A pneumatic indexing head has an iron housing that is open at the rear. We need the part that closes it, carries the spindle's rear bearing and holds the air-driven collet closer.

- Datums are the spindle axis and the housing's rear face. Above its wider foot that face is 180 mm wide. It reaches from 78 mm above the axis to the machine table, 110 mm below.
- Rear bearing: tapered roller 32005, cup 47 mm across and 11.5 mm wide. It pushes forward with at most 7 kN (3 kN preload plus 3.95 kN closing thrust).
- Closer: spigot 47 mm across and 1.2 mm long, four M6 screws on a 40 mm square. It pulls rearward with 3.95 kN.
- Two 6 mm dowels stand 8 mm out of the housing, 140 mm apart and 71 mm above the axis.
- The face has eleven M6 threads: three 71 mm above the axis, in the middle and 50 mm to each side; two 103 mm below it, 30 mm to each side; and three 83 mm out on each side, 28 mm above, 6 mm below and 78 mm below it.
- Inner parts, among them a stop pin that must not work its way out, come within 0.3 mm of the face.
- A splash guard stands 34 mm behind the face. It needs an opening for the closer, which reaches 121 mm behind the face.
- Grease inside, coolant outside; 300 a year.

The bearing and the closer load this part in opposite directions, so both sit on it and most of the closing force ends here instead of in the housing joint.

It is milled from mild steel plate, since a flat block with bores needs no casting pattern at 300 a year. The 16 mm thickness is a 3 mm lip, the 11.5 mm cup and 1.5 mm for the closer's spigot. One 47 mm bore takes cup and spigot, which puts the closer in line with the spindle. The lip sees 7,000 / (π x 47 x 3) = 16 MPa in shear.

The closer's four M6 threads carry about 990 N each. One dowel has a round hole. The other has a 6 x 7 mm slot pointing at it, so a small error in spacing cannot jam the cover. The inner face is flat, to clear the mechanism and keep the stop pin in. Eleven sunk M6 screws hold the edge. Liquid gasket between housing and cover, and between cover and closer, keeps grease in and coolant out. The lower edge stays 0.5 mm off the table, so that only the housing stands on it.

CAD program (CadQuery, mm):

```python
"""Rear cover.

The origin is on the spindle axis, in the cover's outer face; y is up and z points to the rear.
The housing's rear face is at z = -16.
"""

import cadquery as cq

TIGHT = 0.03
BREAK = 0.5
DEBURR = 0.3
CLEAR = {5: 5.5, 6: 6.6}
SINK_D = 10.5
SINK = 6.5
WIDTH, HEIGHT, CENTRE, CORNER = 180, 188, 110, 4
COVER_T = 16
EDGE = 7
TOP, SIDE = HEIGHT - CENTRE, WIDTH / 2 - EDGE
COVER_SCREWS = [(u, TOP - EDGE) for u in (-50, 0, 50)] + [(u, EDGE - CENTRE) for u in (-30, 30)]
COVER_SCREWS += [(u, v) for u in (-SIDE, SIDE) for v in (28, -6, -78)]
COVER_DOWELS = [(u, TOP - EDGE) for u in (-70, 70)]
DOWEL_D = 6
DOWEL_FLOAT = 1  # the second dowel sits in a slot that points at the first
DOWEL_DEPTH = 10
REAR_BEARING, REAR_AT, REAR_LIP_D = (25, 47, 15, 11.5), 2, 41  # ISO 355 32005
CLAMP = dict(bolts=40)

bore_d = REAR_BEARING[1] - TIGHT

cover = (
    cq.Workplane("XY")
    .moveTo(0, TOP - (HEIGHT - BREAK) / 2)
    .rect(WIDTH, HEIGHT - BREAK)  # clear of the table
    .extrude(-COVER_T)
    .edges("|Z")
    .fillet(CORNER)
    .faces("|Z")
    .edges()
    .chamfer(BREAK)
)

# Bearing bore with a lead-in, lip and clamp bolts
cover = (
    cover.pushPoints([(0, 0)])
    .cskHole(bore_d, bore_d + 2 * BREAK, 90, depth=REAR_BEARING[2] - REAR_AT)
    .pushPoints([(0, 0)])
    .hole(REAR_LIP_D)
    .rarray(CLAMP["bolts"], CLAMP["bolts"], 2, 2)
    .hole(6)
)

# Dowel hole and slot, from the inner face
back = cq.Workplane("XY", origin=(0, 0, -COVER_T))
cover = cover.cut(back.pushPoints(COVER_DOWELS[:1]).circle(DOWEL_D / 2).extrude(DOWEL_DEPTH))
cover = cover.cut(
    back.pushPoints(COVER_DOWELS[1:]).slot2D(DOWEL_FLOAT + DOWEL_D, DOWEL_D).extrude(DOWEL_DEPTH)
)

# Sunk screws, deburred
cover = (
    cover.pushPoints(COVER_SCREWS)
    .cboreHole(CLEAR[6], SINK_D, SINK)
    .pushPoints(COVER_SCREWS)
    .cskHole(SINK_D, SINK_D + 2 * DEBURR, 90, depth=SINK)
)

result = cover
```
